At the front right, the upper edge of a machine bed turns a rounded corner with an outside radius of 110 mm. This part is the upright band round that corner. Measure from the point where the front and side faces would meet. A deck ends 121 mm to the left along the front, and a straight rim begins 341 mm back along the side. The band stands on a rail whose top is 705 mm above the floor, with M5 threads 46 mm in from the side face, 160 and 280 mm back. A flat lid, its top at 765 mm, lies on the band and must come off from above. The screws below have to be reached from above while the lid is off. Hands rest on it, and nothing heavier. 300 a year.

The band must match the bed's skin, so it is 2 mm DC01, laser-cut, rolled to the 110 mm outside radius and folded. It is 58 mm high, which leaves 2 mm for the lid.

Flanges that point into the roll would have to shrink along their inner edge, and the sheet would buckle there. So I put them only on the straight side, from 115 to 340 mm back, and the curve and the short front end stay an upright wall without flanges. The front end stops 1 mm from the deck.

Without a tab, nothing holds that front end. From the flanges on, the wall is a free strip of 58 x 2 mm with a lever of 119 mm: a hand that pushes the end in with 20 N moves it about 3 mm, and in the last 3 mm before the flanges, where the wall is only 50 mm high, 50 N gives 50 x 119 / 33.3 = 179 MPa, over the 140 MPa that DC01 is sure to bear. So a 2 mm tab, 30 mm wide and 25 mm deep, its front edge cut to the wall's curve, is welded inside the wall, from below and flush with its top. It carries a third M5 nut, 100 mm to the left of the corner point and 15 mm back, where the screwed lid holds the end. I ask the lid's designer for a 5.5 mm hole over that nut. The same 50 N at half the wall's height, 28 mm below the tab, then gives 50 x 28 / 15.7 = 89 MPa in the tab, across the nut's hole. While the lid is off, the end is free and bends for good from 140 x 33.3 / 119 = 39 N, so nobody should lean on it then.

The lower flange is 56 mm wide and has two clearance holes over the rail's threads. The upper flange is only 36 mm wide. Its edge ends 10 mm short of the lower screws' axes, so a driver goes straight down past it. It carries two 6.4 mm holes for pressed-in M5 nuts, because 2 mm sheet is too thin to tap. They sit 22 mm in from the side face, 150 and 300 mm back, and let the lid be screwed from above.

The part in OpenSCAD (millimetres):

```openscad
// Corner rim. x runs to the right from the middle of the bed, y back from its front face and z up from the floor; the brief's corner point is at x = 1100, y = 0.

$fn = 96;
eps = 0.01;

CLEARANCE = 5.5;  // for M5
CLINCH = 6.4;  // self-clinching M5 nuts: hole

HALF = 1100;
RAIL_Z = 705;
RIM_Z = 765;
SKIN = 2;
CORNER_R = 110;
FRONT_CORNER_Y = 340;
FLANGE_X = 1044;
RIM_X = 1064;
SKIN_SCREW_X = 1054;
DECK_X = 980;
FRONT_RIM_SCREWS = [for (y = [160, 280]) [SKIN_SCREW_X, y]];
CORNER_LID_SCREWS = [[1078, 150], [1078, 300], [1000, 15]];  // the last goes into the tab
LID_TAB = [[985, 0.5], [1015, 3.5], [1015, 27], [985, 27]];  // its front edge is drawn within the wall's thickness; the real one is cut to the wall's inside curve

BEND = 2 * SKIN;  // a bend's outside radius
ROUND_FLANGE_Y = [CORNER_R + 5, FRONT_CORNER_Y];
zs = [RAIL_Z, RIM_Z - SKIN];

// The points of a quarter turn.
function arc(centre, r, from, to) =
    [for (k = [0 : $fn / 4])
        let (a = from + (to - from) * k / ($fn / 4))
        centre + r * [cos(a), sin(a)]];

// Holes through a sheet whose underside is at z.
module holes(d, points, z) {
    for (p = points)
        translate([p[0], p[1], z - eps])
            cylinder(d = d, h = SKIN + 2 * eps);
}

// A web on the right side of the bed with flanges that reach in to lower and upper.
module side_channel(zs, ys, lower, upper) {
    bottom = [HALF - BEND, zs[0] + BEND];
    top = [HALF - BEND, zs[1] - BEND];
    translate([0, ys[1], 0])
        rotate([90, 0, 0])
            linear_extrude(ys[1] - ys[0])
                polygon(concat(
                    [[lower, zs[0]]],
                    arc(bottom, BEND, -90, 0),
                    arc(top, BEND, 0, 90),
                    [[upper, zs[1]], [upper, zs[1] - SKIN]],
                    arc(top, BEND - SKIN, 90, 0),
                    arc(bottom, BEND - SKIN, 0, -90),
                    [[lower, zs[0] + SKIN]]
                ));
}

// The rolled front right corner: full height in the front and the roll, and between the bends of the flanges elsewhere.
module round_wall(start, zs) {
    $fn = 360;
    centre = [HALF - CORNER_R, CORNER_R];
    roll_end = CORNER_R + 2;
    translate([0, 0, zs[0]])
        linear_extrude(zs[1] - zs[0])
            polygon(concat(
                [[start, 0]],
                arc(centre, CORNER_R, -90, 0),
                [[HALF, roll_end], [HALF - SKIN, roll_end]],
                arc(centre, CORNER_R - SKIN, 0, -90),
                [[start, SKIN]]
            ));
    translate([HALF - SKIN, CORNER_R, zs[0] + BEND])
        cube([SKIN, FRONT_CORNER_Y - CORNER_R, zs[1] - zs[0] - 2 * BEND]);
}

difference() {
    union() {
        round_wall(DECK_X, zs);
        side_channel(zs, ROUND_FLANGE_Y, FLANGE_X, RIM_X);
        // welded in; through it the lid holds the front end
        translate([0, 0, zs[1] - SKIN])
            linear_extrude(SKIN)
                polygon(LID_TAB);
    }
    holes(CLEARANCE, FRONT_RIM_SCREWS, zs[0]);
    holes(CLINCH, CORNER_LID_SCREWS, zs[1] - SKIN);
}
```
